Job: hold down two battery blocks that stand side by side in a tray. Two are used per vehicle, 40 a year.

- Two posts outside the tray, 532 mm apart between centres, have flat tops 30 × 20 mm with an M8 thread. They are welded on, so allow 1 mm of error each.
- The post tops are 6 mm above the blocks. Foam 440 × 40 mm and 10 mm thick goes in between, and must be squeezed to about 6 mm.
- Squeezed, the foam presses each block with 0.7 kN.
- Along the tray there are 108 mm free between the blocks' valve caps and a fuse; the caps must stay reachable.
- The vehicle's frame is 44 mm above the post tops, and two 11 mm cables cross over one of the vehicle's two parts.
- Acid mist.

Bolted hard on the post tops, a straight bar fixes the gap over the blocks at 6 mm, so the squeeze doesn't depend on how far someone tightens a bolt.

The bar carries 1.4 kN spread over 440 mm, on supports 532 mm apart. The moment in the middle is 700 × 266 − 700 × 110 = 109 N m. A flat of 40 × 15 mm has 1,500 mm³, which gives 73 MPa. Stiffness matters more: it bows by a little over 1 mm, against 4 mm of squeeze, so the middle of the foam still presses. At 10 mm thick it would be more than three times as flexible, and the middle would press far less.

The 40 mm width matches the foam and leaves the valve caps free. The bar is 560 mm long, with 11 mm holes for the M8 bolts to take up the posts' error. It is sawn from S235 flat, drilled, and painted against the acid.

CAD program (build123d, mm):

```python
"""Clamp bar."""

from build123d import *

BLOCK = (522, 240, 218)
BLOCK_GAP = 6
BLOCK_ROOM = 7
TRAY_T = 6
TRAY_IN = BLOCK[1] + BLOCK_ROOM + BLOCK_GAP / 2
CLAMP_BAR = (40, 15, 560)
CLAMP_HOLE = 11
CLAMP_POST = (30, 20)
CLAMP_Y = TRAY_IN + TRAY_T + CLAMP_POST[1] / 2
UP = (Align.CENTER, Align.CENTER, Align.MIN)
SIDES = (1, -1)
CLAMP_HOLES = [(0, s * CLAMP_Y) for s in SIDES]

width, thick, length = CLAMP_BAR
with BuildPart() as bar:
    Box(width, length, thick, align=UP)
    with Locations(*CLAMP_HOLES):
        Hole(CLAMP_HOLE / 2)

result = bar.part
```
